This is the outer link of a palletizing robot, carried at the end of another arm, so mass counts. Datum: elbow axis and the link's middle plane, reducer side positive.

At the elbow, a reducer seats at +13: pilot 122, flange 145, sixteen M6 on 135. A motor seats at -58: pilot 130, four M10 on 165. Its pinion passes through a 52 × 7 seal into the reducer's grease.

The wrist pivot is 580 mm out: two taper bearings of 47 mm outside diameter, outer rings 10.04 mm apart, with 47 × 7 seals outside them, in a fork 66 mm wide.

Two 12 mm stop pins stand at 94 mm radius, 10.5 and 168 degrees above the link's line. Two parts strike them, one beginning at +42 and the other at +45. Each takes 4.4 kN.

A 13.5 mm cable bundle runs along the link, away from grease. Peak elbow torque is 412 N m. We build 300 yearly, for dusty halls.

Mass at the end of another arm points to aluminium, and a hollow link with two separate rooms points to a cored sand casting in A356. One room holds the grease between motor and reducer. The other is the cable way along the beam. Solid metal between them keeps the cables dry.

The beam is a closed box 54 mm wide with 6 mm walls, 4.5 mm under the shallow panel on the reducer side, deep at the elbow and slimmer toward the wrist. At 320 mm out it is about 77 mm deep. There the peak torque leaves 412 × 260 / 580 = 185 N m, or about 7 MPa, so stiffness governs.

Two hatches on the motor's side let the cables in and out and support the core. The tip is 60 mm wide, which gives 3 mm to the fork on each side, and a 10.04 mm land between the bearing seats sets the outer rings apart. The stop pins get bosses tied into the root, with reamed holes 35 mm deep, because aluminium needs length to hold a side load.

CAD program (build123d, mm):

```python
"""Forearm."""

import math
from functools import cache
from typing import NamedTuple
from build123d import *

class Hub(NamedTuple):
    """A circle that an outline wraps round."""
    x: float
    y: float
    r: float


class Holes(NamedTuple):
    """Holes along z: their centres, their diameter or thread, the level of the mouth and that at which the full size ends."""
    at: tuple
    d: float
    top: float
    end: float
    through: bool = False


class Notch(NamedTuple):
    """A zero mark across a rim: its direction, where it begins and ends, the levels of the rim and of its floor."""
    angle: float
    radii: tuple
    top: float
    end: float
    about: tuple = (0, 0)


class Motor(NamedTuple):
    """An AC servo motor with brake and encoder."""
    frame: float
    length: float
    flange: float
    notch: float  # the screws' channels begin this far from the middle
    cap_d: float
    cap: float
    pilot: float
    circle: float
    screw: int
    shaft: float
    shaft_end: float
    end_screw: int
    rotor: float


class Cycloid(NamedTuple):
    """A cycloidal reducer; lengths are from the face of the flange that seats."""
    flange_d: float
    flange: float
    pilot_d: float
    pilot: float
    carrier_d: float
    output: float
    circle: float
    screws: int
    screw: int


def polar(radius, angle, about=(0, 0)):
    return (about[0] + radius * math.cos(math.radians(angle)), about[1] + radius * math.sin(math.radians(angle)))


def ring(circle, count, start=0, about=(0, 0)):
    return tuple(polar(circle / 2, start + 360 * k / count, about) for k in range(count))


def grid(length, width, about=(0, 0)):
    return tuple((about[0] + i * length / 2, about[1] + j * width / 2) for i, j in ((-1, -1), (1, -1), (1, 1), (-1, 1)))


CENTRE = ((0, 0),)
DRAFT = 1.5
STOCK = 2.5  # left on cast faces that are machined
LEAD = 0.6  # lead-in chamfers
PITCH = {3: 0.5, 4: 0.7, 5: 0.8, 6: 1, 8: 1.25, 10: 1.5, 12: 1.75, 14: 2, 20: 1.5, 25: 1.5, 40: 1.5}
RUN_OUT = 2.5  # pitches drilled under a blind thread
PLUG_PITCH = 1
SEAL_LEAD, SEAL_SLOPE = 1, 30
NOTCH_WIDTH, NOTCH = 6, 3  # zero marks: a gauge key enters both notches of a joint at its zero only
FOREARM_LENGTH = 580
UPRIGHT = Rot(-90, 0, 0)  # turns z of such a frame upward
WRIST_END = ((FOREARM_LENGTH, 0),)
ARM_MOTOR = Motor(148, 158, 14, 44, 114, 38, 130, 165, 10, 22, 36, 5, 76)  # face IEC 60072 FF165
ELBOW_REDUCER = Cycloid(145, 20, 122, 12, 113, 56, 135, 16, 6)


def motor_seat(face, web):
    """Pilot, seal seat, shaft hole and tapped holes for the elbow motor."""
    return (Holes(CENTRE, ARM_MOTOR.pilot, face, face + 5), Holes(CENTRE, 52, face + 5, face + 12.5), Holes(CENTRE, 40, face + 12.5, web, True),
            Holes(ring(ARM_MOTOR.circle, 4, 45), 10, face, face + 19))


ELBOW_SEAT = 13
ROOT_R, TIP_R, FOREARM_HALF, FOREARM_WALL = 82, 35, 27, 6
ROOT_NEAR, ROOT_FAR, ROOT_WEB, TIP_FACE = 40, -58, -40, 30
FOREARM_OUTLINE = (Hub(0, 0, ROOT_R), (125, -28, 250), (320, -8, 1000), Hub(FOREARM_LENGTH, 0, TIP_R), (350, 63, 2500))
FOREARM_FLARE = ((50, -50, 120), (150, -FOREARM_HALF, 160))  # the far face swells toward the motor
FOREARM_PANEL = ((120, -12, 5), (205, 14, 300), (345, 19, 6), (345, 34, 6), (240, 49, 500), (128, 50, 18))
FOREARM_PADS = ((163, 85), (462, 55))  # along, top
PAD_SIZE = (30, 26)
ELBOW_RECESS = Holes(CENTRE, ELBOW_REDUCER.flange_d + 3, ROOT_NEAR, ELBOW_SEAT)
ELBOW_PILOT = Holes(CENTRE, ELBOW_REDUCER.pilot_d, ELBOW_SEAT, ELBOW_SEAT - ELBOW_REDUCER.pilot - 1)
ELBOW_CASE_TAPS = Holes(ring(ELBOW_REDUCER.circle, ELBOW_REDUCER.screws), 6, ELBOW_SEAT, ELBOW_SEAT - 17)
ELBOW_MOTOR_SEAT = motor_seat(ROOT_FAR, ROOT_WEB)
ELBOW_NIPPLE = Holes(((14, 14),), 10, ROOT_R + 2, ROOT_R - 10)
ELBOW_GREASE_WAY = ELBOW_NIPPLE._replace(d=5, end=ELBOW_NIPPLE.top - 32)
PAD_TAPS = tuple(Holes(((x - 8, 0), (x + 8, 0)), 4, top, top - 6) for x, top in FOREARM_PADS)  # for a user's valve
STOP_CIRCLE = 94
STOP_PIN_HOLES = Holes((polar(STOP_CIRCLE, 10.5), polar(STOP_CIRCLE, 168)), 12, ROOT_NEAR, ROOT_NEAR - 35)
ROOT_NOTCH = Notch(90, (ROOT_R - 10, ROOT_R + 2), ROOT_NEAR, ROOT_NEAR - NOTCH)
FOREARM_HATCHES = ((232, 25), (440, 17))
FOREARM_HATCH = (64, 30)
FOREARM_COVER_FACE = -FOREARM_HALF
FOREARM_COVER_HOLES = grid(78, 34)
FOREARM_COVER_TAPS = Holes(tuple((x + u, y + v) for u, v in FOREARM_HATCHES for x, y in FOREARM_COVER_HOLES), 4, FOREARM_COVER_FACE, FOREARM_WALL - FOREARM_HALF, True)
BEARING_D = 47
SPACER = 10
PRELOAD = 0.04
SHOULDER_BORE = 41
CUP_SHOULDER = SPACER + PRELOAD
CUP_SEAT_D = BEARING_D - 0.04
TIP_SEATS = tuple(Holes(WRIST_END, CUP_SEAT_D, way * TIP_FACE, way * CUP_SHOULDER / 2) for way in (1, -1))
TIP_BORE = Holes(WRIST_END, SHOULDER_BORE, CUP_SHOULDER / 2, -CUP_SHOULDER / 2, True)
CLIP_TAP = Holes(CENTRE, 6, 0, -12)
ELBOW_CLIP, ROOT_CLIP = (Rot(0, 0, angle) * Location(Plane((ROOT_R + 3, 0, ROOT_FAR + 20), x_dir=(0, 0, way), z_dir=(1, 0, 0))) for angle, way in ((170, -1), (98, 1)))  # on the forearm's root


def disc(radius, at=(0, 0)):
    return Face(Wire.make_circle(radius, Plane((*at, 0))))


def outline(*nodes):
    """A face round the nodes, anticlockwise: (x, y) is a corner, (x, y, r) a rounded one, and a Hub is wrapped."""
    spots, wraps = [Vector(*n[:2]) for n in nodes], [n.r if isinstance(n, Hub) else 0 for n in nodes]
    ways = []
    for k, spot in enumerate(spots):
        span = spots[k + 1 - len(nodes)] - spot
        ways.append(span.normalized().rotate(Axis.Z, math.degrees(math.asin((wraps[k] - wraps[k + 1 - len(nodes)]) / span.length))))
    turns = []
    for k, (node, spot) in enumerate(zip(nodes, spots)):
        before, after = ways[k - 1], ways[k]
        if wraps[k]:
            turns.append([spot + way.rotate(Axis.Z, -90) * wraps[k] for way in (before, after)])
        else:
            cut = node[2] * math.tan(math.radians(before.get_angle(after)) / 2) if len(node) > 2 else 0
            turns.append([spot - before * cut, spot + after * cut])
    edges = []
    for k, (start, end) in enumerate(turns):
        edges.append(Edge.make_line(turns[k - 1][1], start))
        if len(nodes[k]) > 2:
            edges.append(Edge.make_tangent_arc(start, ways[k - 1], end))
    return Face(Wire(edges))


def oblong(length, width, radius=0, at=(0, 0)):
    return outline(*[(*corner, radius) if radius else corner for corner in grid(length, width, at)])


def inset(face, by):
    return Face(face.outer_wire().offset_2d(-by))


def slab(face, low, parting, high, edges=(0, 0), angle=DRAFT):
    """A cast body: the face lies at the parting, and its sides are drafted from there to both ends, whose edges are rounded."""
    with BuildPart() as body:
        for level, radius in zip((low, high), edges):
            if level != parting:
                with BuildPart() as half:
                    extrude(Pos(0, 0, parting) * face, abs(level - parting), dir=(0, 0, math.copysign(1, level - parting)))
                    draft(half.faces().filter_by(Axis.Z, reverse=True), Plane((0, 0, parting), z_dir=(0, 0, level - parting)), angle)
                    if radius:
                        fillet(half.faces().sort_by(Axis.Z)[-(level > parting)].edges(), radius)
    return body.part


def boss(face, root, end, edge=0, angle=DRAFT):
    """A drafted boss or pocket from its root to its end."""
    return slab(face, min(root, end), root, max(root, end), (edge, edge), angle)


def blend_in(shapes, radius):
    """Adds to a casting, with a fillet where the two meet."""
    add(shapes)
    fillet(edges(Select.NEW), radius)


def prism(face, start, end):
    return Solid.extrude(Pos(0, 0, start) * face, (0, 0, end - start))


def chamfered(corners):
    """Corners (r, z) of a turned profile; (r, z, c) is chamfered by c."""
    points = []
    for k, corner in enumerate(corners):
        if len(corner) > 2 and corner[2]:
            for other in (corners[k - 1], corners[k + 1 - len(corners)]):
                share = corner[2] / math.dist(corner[:2], other[:2])
                points.append(tuple(a + (b - a) * share for a, b in zip(corner[:2], other)))
        else:
            points.append(corner[:2])
    return points


def section(*corners):
    """The half section of a turned piece, to be revolved about z."""
    return Face(Wire.make_polygon([(r, 0, z) for r, z in chamfered(corners)]))


def cut_holes(holes, corners, frame):
    """Takes a profile (r, depth) away at each centre."""
    way = math.copysign(1, holes.end - holes.top)
    tool = Solid.revolve(section(*[(r, holes.top + way * depth) for r, depth in corners]), 360, Axis.Z)
    add([frame * Pos(at) * tool for at in holes.at], mode=Mode.SUBTRACT)


def point(d):
    """The length of a drill's point."""
    return d / 2 / math.tan(math.radians(70))


def bore(holes, frame=Location(), lead=0, slope=45):
    """Flat-bottomed bores and spot faces; lead is the width of the chamfer at the mouth, and slope its angle to the axis."""
    r, depth, flare = holes.d / 2, abs(holes.end - holes.top) + holes.through / 2, math.tan(math.radians(slope))
    mouth = [(0, -0.2), (r + lead + 0.2 * flare, -0.2), (r, lead / flare)] if lead else [(0, -0.2), (r, -0.2)]
    cut_holes(holes, [*mouth, (r, depth), (0, depth)], frame)


def drill(holes, frame=Location()):
    r, depth = holes.d / 2, abs(holes.end - holes.top) + holes.through / 2
    cut_holes(holes, [(0, -0.2), (r, -0.2), (r, depth), (0, depth + point(holes.d))], frame)


def ream(holes, frame=Location()):
    """Dowel holes, with the drilled hole that goes on under the reamer."""
    r, depth = holes.d / 2, abs(holes.end - holes.top) + holes.through
    cut_holes(holes, [(0, -0.2), (r + 0.6, -0.2), (r, 0.4), (r, depth), (r - 0.1, depth), (r - 0.1, depth + 1), (0, depth + 1 + point(holes.d - 0.2))], frame)


def tap(holes, frame=Location(), pitch=None):
    """Tapped holes, with the core hole that goes on under a blind thread."""
    pitch = pitch or PITCH[holes.d]
    r, core, depth = holes.d / 2, holes.d - pitch, abs(holes.end - holes.top)
    under = [(r, depth + 0.5), (0, depth + 0.5)] if holes.through else [(r, depth), (core / 2, depth), (core / 2, depth + RUN_OUT * pitch), (0, depth + RUN_OUT * pitch + point(core))]
    cut_holes(holes, [(0, -0.2), (r, -0.2), *under], frame)


def face_off(face, level, way, frame=Location()):
    """Takes the stock off a cast face that looks up (1) or down (-1)."""
    add(frame * prism(face, level, level + way * 2 * STOCK), mode=Mode.SUBTRACT)


def seal_bore(pilot, frame=Location()):
    """A pilot that an O-ring is pushed into."""
    bore(pilot, frame, SEAL_LEAD, SEAL_SLOPE)


def cut_notch(notch, frame=Location()):
    inner, outer = notch.radii
    slot = prism(oblong(outer - inner, NOTCH_WIDTH, at=((inner + outer) / 2, 0)), notch.end, 2 * notch.top - notch.end)
    add(frame * Pos(notch.about) * Rot(0, 0, notch.angle) * slot, mode=Mode.SUBTRACT)


def cut_motor_seat(seat, frame=Location()):
    pilot, seal, way, taps = seat
    bore(pilot, frame, LEAD)
    bore(seal, frame, LEAD)
    bore(way, frame)
    tap(taps, frame)


def clip_boss(place):
    return place * Solid.revolve(section((0, 0), (9, 0), (14, -14), (0, -14)), 360, Axis.Z)


def forearm_beam(wall):
    """The arched beam, or with a wall the room inside it."""
    (x0, far, r0), (x1, half, r1) = FOREARM_FLARE
    face = inset(outline(*FOREARM_OUTLINE), wall) if wall else outline(*FOREARM_OUTLINE)
    plan = outline((-100, far + wall), (x0, far + wall, r0), (x1, half + wall, r1), (700, half + wall), (700, -half - wall), (-100, -half - wall))
    with BuildPart() as beam:
        add(slab(face, far - 5, 0, FOREARM_HALF + 5))
        extrude(Plane.XZ * plan, 100, both=True, mode=Mode.INTERSECT)
        flanks = beam.faces().filter_by(lambda f: abs(f.normal_at().Z) < 0.1).edges()
        fillet(flanks.filter_by(lambda e: min(abs(v.Z) for v in e.vertices()) > 1), 9 - wall / 1.5)
    return beam.part


@cache
def forearm_skin():
    with BuildPart() as skin:
        add(forearm_beam(0))
        add(slab(disc(ROOT_R - 0.6), ROOT_FAR - STOCK, 0, ROOT_NEAR + STOCK))
        add(slab(disc(TIP_R - 3, WRIST_END[0]), -TIP_FACE - STOCK, 0, TIP_FACE + STOCK))
        add([slab(disc(15, at), ROOT_FAR - STOCK, ROOT_FAR + 20, ROOT_FAR + 32, (0, 8)) for at in ELBOW_MOTOR_SEAT[3].at])
        add([slab(outline(Hub(x * 0.8, y * 0.8, 15), Hub(x, y, 13)), -6, 0, ROOT_NEAR + STOCK, (4, 0)) for x, y in STOP_PIN_HOLES.at])
        blend_in([slab(oblong(PAD_SIZE[0], 20, 2, (x, top + STOCK - 10)), -PAD_SIZE[1] / 2, 0, PAD_SIZE[1] / 2) for x, top in FOREARM_PADS], 3)
        add(slab(oblong(20, 14, 2, (ELBOW_NIPPLE.at[0][0], ELBOW_NIPPLE.top + STOCK - 7)), -25, 0, 3))
        add([clip_boss(ELBOW_CLIP), clip_boss(ROOT_CLIP)])
        add(boss(outline(*FOREARM_PANEL), FOREARM_HALF + 0.5, FOREARM_HALF - 1.5, angle=45), mode=Mode.SUBTRACT)
        add(boss(disc(ELBOW_RECESS.d / 2 - STOCK), ROOT_NEAR + STOCK, ELBOW_SEAT + STOCK, 3), mode=Mode.SUBTRACT)
    return skin.part


@cache
def forearm_rooms():
    """The cable way along the beam, and the grease room behind the reducer"""
    with BuildPart() as room:
        add(forearm_beam(FOREARM_WALL))
        add([prism(disc(ROOT_R + 26), -60, 60), prism(disc(TIP_R + 2, WRIST_END[0]), -60, 60)], mode=Mode.SUBTRACT)
        add([boss(oblong(*FOREARM_HATCH, 12, at), 0, -FOREARM_HALF - 30) for at in FOREARM_HATCHES])
    return room.part, slab(disc(ELBOW_PILOT.d / 2 - STOCK), ROOT_WEB, ELBOW_SEAT, ROOT_NEAR + 30, (6, 0))


with BuildPart() as forearm:
    add(forearm_skin())
    add(forearm_rooms(), mode=Mode.SUBTRACT)
    face_off(disc(ROOT_R + 30), ROOT_NEAR, 1)
    face_off(disc(ROOT_R + 30), ROOT_FAR, -1)
    for seat, way in zip(TIP_SEATS, (1, -1)):
        face_off(disc(TIP_R, WRIST_END[0]), seat.top, way)
        bore(seat, lead=LEAD)
    bore(TIP_BORE)
    bore(ELBOW_RECESS)
    seal_bore(ELBOW_PILOT)
    cut_motor_seat(ELBOW_MOTOR_SEAT)
    tap(ELBOW_CASE_TAPS)
    tap(FOREARM_COVER_TAPS)
    ream(STOP_PIN_HOLES)
    for (x, top), taps in zip(FOREARM_PADS, PAD_TAPS):
        face_off(disc(24, (x, 0)), top, 1, UPRIGHT)
        tap(taps, UPRIGHT)
    face_off(disc(24, ELBOW_NIPPLE.at[0]), ELBOW_NIPPLE.top, 1, UPRIGHT)
    for place in (ELBOW_CLIP, ROOT_CLIP):
        tap(CLIP_TAP, place)
    cut_notch(ROOT_NOTCH)
    tap(ELBOW_NIPPLE, UPRIGHT, PLUG_PITCH)
    drill(ELBOW_GREASE_WAY, UPRIGHT)

result = forearm.part
```
